The middle stage of a three-tube boom slides 900 mm out of a 1,395 mm long outer tube with a 110 mm square bore and guides an 80 mm square tube; wear pads need at least 4.5 mm in each gap, and drawn in it stands 205 mm ahead of the outer tube and 4 mm short of its closed tail. Measured from its front, a roller 52 mm in diameter and 60 mm long turns at 30 mm, its axis 66 mm below the tube's, a 16 mm locking pin crosses at 32 mm, and two M5 tray screws enter the left side at 90 and 150 mm, 15 mm below its centre line; pads have four 10 mm fixings a face, 15 and 49 mm from either end and 21 mm off centre, on all faces behind but not underneath in front. It bends under 6 kN·m indoors; 80 a year.

Between a 110 mm bore and an 80 mm tube, a 100 mm square tube with 5 mm walls leaves 5 mm on each side of both gaps. It is a stock size, so it only needs sawing, drilling and one notch. At 6 kN·m on about 54 cm³ it sees 110 MPa, comfortable in S355.

The length follows from the closed position: 1,395 + 205 − 4 = 1,596 mm. The tube is bought with its inside weld bead taken off, because the inner stage runs in it.

The front roller must touch the inner tube from below, so the floor has a notch 62 mm wide and 60 mm long, open at the front, with 10 mm corner radii against cracks. It sits where bending is small.

Front pad holes are tapped M10, so the pads can be set from outside. The rear ones are reamed to 10 mm for pressed pegs, since nothing may stand out inside the outer tube. The locking pin gets a 16.5 mm hole through both sides.

CAD program (CadQuery, mm):

```python
"""Middle boom. In the finished part z runs forward along the tube's axis, from -286 at the rear to 1310 at the front; y is up and x to the left.

Pad and tray screw places are first given with y forward, z up and x to the right, the tube's axis at z = 160."""

import cadquery as cq

OVERRUN = 4  # an actuator's end switch opens so far ahead of the hard stop
BOOM_Z = 160
MIDDLE = 100
BOOM_WALL = 5
BOOM_TAIL = -290
MIDDLE_MOUTH = 1310
MIDDLE_TAIL = BOOM_TAIL + OVERRUN
PAD_L = 56
PAD_INSET = 4
PAD_HOLES = (21, 17)
PAD_PEG = 10
LOCK_Y = MIDDLE_MOUTH - PAD_INSET - PAD_L / 2
LOCK_PIN = 16
RUNNER_NOTCH = (62, 60, 10)
MIDDLE_TRAY_SCREWS = (1160, 1220)
TRAY_SCREW_Z = 145


def tube(w, h, wall, length, r=None):
    r = r or 2 * wall
    outer = cq.Workplane("XY").rect(w, h).extrude(length).edges("|Z").fillet(r)
    inner = cq.Workplane("XY").rect(w - 2 * wall, h - 2 * wall).extrude(length).edges("|Z").fillet(r - wall)
    return outer.cut(inner)


def pad_pegs(plane, z):
    """The four peg holes of a pad, drawn on a plane through the tube's axis."""
    return (
        cq.Workplane(plane, origin=(0, 0, z))
        .rarray(2 * PAD_HOLES[0], 2 * PAD_HOLES[1], 2, 2)
        .circle(PAD_PEG / 2)
    )


MIDDLE_TAIL_Y = MIDDLE_TAIL + PAD_INSET + PAD_L / 2

width, length, r = RUNNER_NOTCH
part = tube(MIDDLE, MIDDLE, BOOM_WALL, MIDDLE_MOUTH - MIDDLE_TAIL).translate((0, 0, MIDDLE_TAIL))

# M10
part = part.cut(pad_pegs("YZ", LOCK_Y).extrude(MIDDLE, both=True))
part = part.cut(pad_pegs("XZ", LOCK_Y).extrude(-MIDDLE))  # top only

part = part.cut(pad_pegs("YZ", MIDDLE_TAIL_Y).extrude(MIDDLE, both=True))
part = part.cut(pad_pegs("XZ", MIDDLE_TAIL_Y).extrude(MIDDLE, both=True))

tray_screws = (
    cq.Workplane("YZ")
    .pushPoints([(TRAY_SCREW_Z - BOOM_Z, z) for z in MIDDLE_TRAY_SCREWS])
    .circle(5 / 2)
    .extrude(MIDDLE)
)
part = part.cut(tray_screws)

lock = cq.Workplane("YZ", origin=(0, 0, LOCK_Y)).circle((LOCK_PIN + 0.5) / 2).extrude(MIDDLE, both=True)
part = part.cut(lock)

# the front roller stands through the floor
notch = (
    cq.Workplane("XZ", origin=(0, -MIDDLE / 2, MIDDLE_MOUTH))
    .rect(width, 2 * length)
    .extrude(-BOOM_WALL)
    .edges("|Y")
    .fillet(r)
)
result = part.cut(notch)
```
